- Black frame around the lock and release button at the left end of a server bezel. 100,000 a year.
- Datum, mm: x from the bezel's left end, y back from its flat front, z up from its underside.
- Lies in a seat 0.4 deep in a zinc front 1.6 thick, which slants: y 15.9 at x 0, y 10.4 at x 24.
- Lock at x 24, z 17.4: head 15 diameter and 4 high, underside at y 11.5; body 12 diameter, 10.5 across vertical flats. The head bears on two metal lands, 1.2 high and 8.6 wide, left and right of the body. The metal floor is at y 12.7.
- Button at x 8.75: 4.7 wide, 13 long, sliding up 5 from z 9.5.
- The slanting front ends above at a crease, which falls 18° inward from z 39.7 at x 0.
- No fasteners may show.
- Fingers rub it daily; indoors, UL 94 V-0.

It has to frame two moving things neatly and carries only finger contact, so a textured V-0 PC-ABS moulding does it.

The plate is 2 mm thick. With 0.4 mm sunk in the seat, it stands 1.6 mm proud, and its outer edge is rounded. The outline follows the lock as an arc and squares off round the button, below the crease.

The lock's head does the fastening. A well 17 mm wide takes the head, and its 1.2 mm floor is as thick as the metal lands are high. The floor is cut away at the lands, so the nut's force goes from head to zinc, and the plastic is only trapped above and below. It can't creep and loosen the lock.

A collar round the button's slot drops into the front and, with the well, stops the frame from turning. The slot is 5 mm wide and 18.6 mm long: the button, its 5 mm stroke and a little play.

The part in CadQuery (millimetres):

```python
"""Lock surround. Lies in the fascia's seat; the lock's head is drawn down on the fascia's lands, and traps the floor between them."""

from math import cos, radians, tan
import cadquery as cq

LENGTH = 450
DEPTH = 29
WALL = 1.6
KNEE_X = 156
SWEEP = 13
LEAN = 35
SEAM_DRAFT = 0.5
CORE_DRAFT = 1.5
PLAY = 0.15
COATED_PLAY = 0.2
SEAT = 0.4  # depth of the surround's seat
RUNNER_Y = 17.8
LOCK_X, LOCK_Z, LOCK_Y = 24, 17.4, 11.5  # LOCK_Y: under the head
HEAD_D = 15
BODY_D = 12
BODY_FLATS = 10.5
SURROUND_X, SURROUND_TOP, SURROUND_R, SURROUND_CORNER, SURROUND_T = 2.6, 33.8, 12.2, 2.8, 2
WELL_D, WELL_T = 17, 1.2
LAND_W = 8.6  # two lands of the fascia carry the lock's head
BUTTON_X, SLOT_W, SLOT_Z, BUTTON_L, STROKE = 8.75, 5, 9.2, 13, 5
COLLAR_T = 1.2
HALF = LENGTH / 2
SLOPE, RAKE = tan(radians(LEAN)), tan(radians(SWEEP))
CLIMB = RAKE / SLOPE  # of the crease, seen from the front
END_Y = (HALF - KNEE_X) * RAKE
WALL_Y = WALL / cos(radians(SWEEP))
WELL_BACK = LOCK_Y + WELL_T
SLOT_L = BUTTON_L + STROKE + 4 * PLAY
WELL_OUT = WELL_D + 2 * WELL_T


def swept(front, behind):
    """The space between two planes of the left end's face, each moved back along y."""
    return (
        cq.Workplane("XY")
        .polyline([
            (0, END_Y + front),
            (HALF - KNEE_X, front),
            (HALF - KNEE_X, behind),
            (0, END_Y + behind),
        ])
        .close()
        .extrude(2 * SURROUND_TOP)
    )


def surround_prism():
    x, top, r = SURROUND_X, SURROUND_TOP, SURROUND_R
    nx, nz = CLIMB / (1 + CLIMB**2) ** 0.5, 1 / (1 + CLIMB**2) ** 0.5
    touch = (LOCK_X + r * nx, LOCK_Z + r * nz)
    peak = (touch[0] - (top - touch[1]) / CLIMB, top)
    return (
        cq.Workplane("XZ")
        .moveTo(*touch)
        .lineTo(*peak)
        .lineTo(x, top)
        .lineTo(x, LOCK_Z - r)
        .lineTo(LOCK_X, LOCK_Z - r)
        .threePointArc((LOCK_X + r, LOCK_Z), touch)
        .close()
        .extrude(-DEPTH)
        .edges("|Y")
        .filter(lambda edge: edge.Center().x < LOCK_X - 1)
        .fillet(SURROUND_CORNER)
    )


def slot_view(grow=0):
    return cq.Sketch().rect(SLOT_W + 2 * grow, SLOT_L + 2 * grow).vertices().fillet(0.8 + grow)


def at_slot(y):
    return cq.Workplane("XZ", origin=(BUTTON_X, y, SLOT_Z + SLOT_L / 2))


def at_lock(y):
    return cq.Workplane("XZ", origin=(LOCK_X, y, LOCK_Z))


def lock_hole():
    d = BODY_D + 0.2  # catalogue hole for a miniature cam lock
    return cq.Sketch().circle(d / 2).rect(BODY_FLATS + 0.2, 2 * d, mode="i")


def land_view(grow=0):
    d = HEAD_D + 2 * grow
    return cq.Sketch().circle(d / 2).rect(2 * d, LAND_W + 2 * grow, mode="i")


surround = (
    surround_prism()
    .intersect(swept(SEAT - SURROUND_T, SEAT))
    .faces(cq.selectors.DirectionMinMaxSelector(cq.Vector(-RAKE, -1, 0)))
    .edges()
    .fillet(1.2)
)

# a collar that keys it in the fascia, and the well for the lock's head
collar = at_slot(0).placeSketch(slot_view(COLLAR_T)).extrude(-DEPTH).intersect(swept(0, WALL_Y))
well = at_lock(WELL_BACK).circle(WELL_OUT / 2).extrude(WELL_BACK, taper=-CORE_DRAFT).intersect(swept(0, DEPTH))

surround = (
    surround.union(collar)
    .union(well)
    .cut(at_lock(LOCK_Y).circle(WELL_D / 2).extrude(LOCK_Y, taper=-CORE_DRAFT))
    .cut(at_lock(0).placeSketch(lock_hole()).extrude(-DEPTH))
    .cut(at_lock(0).placeSketch(land_view(COATED_PLAY)).extrude(-DEPTH))
    .cut(at_slot(RUNNER_Y).placeSketch(slot_view()).extrude(RUNNER_Y, taper=-SEAM_DRAFT))
)

result = surround
```
